Above a mower's deck, a belt drives a spindle beside the bridge on which the engine stands. Pulley and belt tensioner need a cover against hands and flying debris. It comes off for belt changes. 600 a year.

- Datum: the deck's top, z = 0; x outward from the machine's middle; y along it from the cover's middle.
- To be covered: everything from x 150 to 330, y ±165, up to z 78.
- Bridge: its top is at z 95 and its side at x 150. Its 4 mm foot runs out to x 186. The belt enters through an arch in that side.
- M5 studs: on the deck at x 347, y ±120; on the bridge at x 132, y 0.
- It must suit either side of the machine, turned round.
- Weather, heat from the engine, and a mechanic's hand leaning on it.

The bridge already closes one side, so the cover needs only a top, an outer wall and two ends. I fold it from one blank of 1.5 mm S235: light to lift off, and stiffened by its own bends.

The top lies on the bridge from x 124, so it rests there and not on its stud. The wall stands at x 335 and turns out into a 22 mm foot on the deck. The ends are at y ±175, some 8 mm clear of the parts inside. They stop 8 mm above the deck, because they cross the bridge's 4 mm foot, and they begin 5 mm from its side.

The studs stand on two parts that are bolted together, so their holes are 6.6 mm, wide for M5. The holes are symmetric about y = 0, and the same cover fits the other side when turned round. It is powder coated.

The model, in FreeCAD:

```python
"""Belt cover. Over a spindle's pulley and its tensioner: its top lies on the bridge, its foot on the deck at z = 0."""

import math
import FreeCAD as App
import Part
from FreeCAD import Vector

LIGHT = 1.5
PLATE = 4
WIDE = {5: 6.6, 6: 7.5}  # clearance holes that take up a weldment's error
BRIDGE_H = 95
BRIDGE_HALF = 150
COVER_LONG = 350
COVER_X = (124, 335)
COVER_FOOT = 22
COVER_STUDS, COVER_TOP_STUD = [(347, 120), (347, -120)], (132, 0)


def folded(corners):
    """The section of a folded sheet, from its corners and their radii; each bend is a right angle."""
    points = [point for point, radius in corners]
    bends = []
    for k, (point, radius) in enumerate(corners):
        before = (points[k - 1] - point).normalize() * radius
        after = (points[(k + 1) % len(points)] - point).normalize() * radius
        middle = point + (before + after) * (1 - math.sqrt(0.5))
        bends.append((point + before, middle, point + after))
    edges = []
    for k, (start, middle, end) in enumerate(bends):
        edges.append(Part.LineSegment(bends[k - 1][2], start).toShape())
        if corners[k][1] > 0:
            edges.append(Part.Arc(start, middle, end).toShape())
    return Part.Face(Part.Wire(edges))


def holes(d, spots, start, end):
    return [Part.makeCylinder(d / 2, end - start, Vector(x, y, start)) for x, y in spots]


(inner, outer), top, half, bend = COVER_X, BRIDGE_H + LIGHT, COVER_LONG / 2, 2 * LIGHT + 0.5

# foot, outer wall and top
y = -(half - bend)
sheet = folded([
    (Vector(outer + COVER_FOOT, y, LIGHT), 0),
    (Vector(outer, y, LIGHT), LIGHT),
    (Vector(outer, y, top), 2 * LIGHT),
    (Vector(inner, y, top), 0),
    (Vector(inner, y, top - LIGHT), 0),
    (Vector(outer - LIGHT, y, top - LIGHT), LIGHT),
    (Vector(outer - LIGHT, y, 0), 2 * LIGHT),
    (Vector(outer + COVER_FOOT, y, 0), 0),
]).extrude(Vector(0, 2 * (half - bend), 0))

# end walls, folded down from the top
x = BRIDGE_HALF + 5
ends = folded([
    (Vector(x, half, 2 * PLATE), 0),
    (Vector(x, half, top), 2 * LIGHT),
    (Vector(x, -half, top), 2 * LIGHT),
    (Vector(x, -half, 2 * PLATE), 0),
    (Vector(x, -half + LIGHT, 2 * PLATE), 0),
    (Vector(x, -half + LIGHT, top - LIGHT), LIGHT),
    (Vector(x, half - LIGHT, top - LIGHT), LIGHT),
    (Vector(x, half - LIGHT, 2 * PLATE), 0),
]).extrude(Vector(outer - bend - BRIDGE_HALF - 5, 0, 0))

cover = sheet.fuse(ends).removeSplitter()
cover = cover.cut(holes(WIDE[5], [*COVER_STUDS, COVER_TOP_STUD], 0, top))

result = cover.removeSplitter()
Part.show(result)
```
